Two tapered tubes of a horn meet end to end on one axis, 0.3 mm apart, and something must join and seal them. Both are 15 mm outside at the joint. Seven millimetres away, one has grown to 15.13 mm and the other has shrunk to 14.97 mm. The first is straight for only 8 mm before it curves, the second for 15 mm. The joint is in plain view, holds breath at 0.2 bar and may carry a 30 N pull when the bell is knocked. The horn has one such joint, and 1,000 horns are built a year.

The joint needs a sleeve that passes over the larger tube and still leaves a thin film for solder. A bore of 15.2 mm clears the 15.13 mm side by 0.07 mm and the other by about 0.2 mm.

The 8 mm straight sets the length. A 14 mm sleeve laps 7 mm on each side and stays off the curve. Each lap has about 330 mm² of soft solder, so a 30 N pull gives only 0.09 MPa.

It is parted off from drawn C260 brass tube, 16 mm outside with a 0.4 mm wall. Two lines, 0.5 mm wide and 0.08 mm deep, are turned 2 mm from the ends for looks. They still leave 0.32 mm of wall.

CAD program (OpenSCAD, mm):

```openscad
// Tail ferrule.

$fn = 96;
eps = 0.01;

FERRULE_LINE = [0.5, 0.08]; // a line turned near each end of a ferrule: width, depth
LINE_AT = 2;
TAIL_FERRULE = [16, 0.4, 14];

module tube(d, wall, length) {
    difference() {
        cylinder(d = d, h = length);
        translate([0, 0, -eps])
            cylinder(d = d - 2 * wall, h = length + 2 * eps);
    }
}

module ferrule(d, wall, length) {
    width = FERRULE_LINE[0];
    depth = FERRULE_LINE[1];

    difference() {
        tube(d, wall, length);
        for (z = [LINE_AT, length - LINE_AT])
            rotate_extrude()
                translate([d / 2, z])
                    square([2 * depth, width], center = true);
    }
}

ferrule(TAIL_FERRULE[0], TAIL_FERRULE[1], TAIL_FERRULE[2]);
```
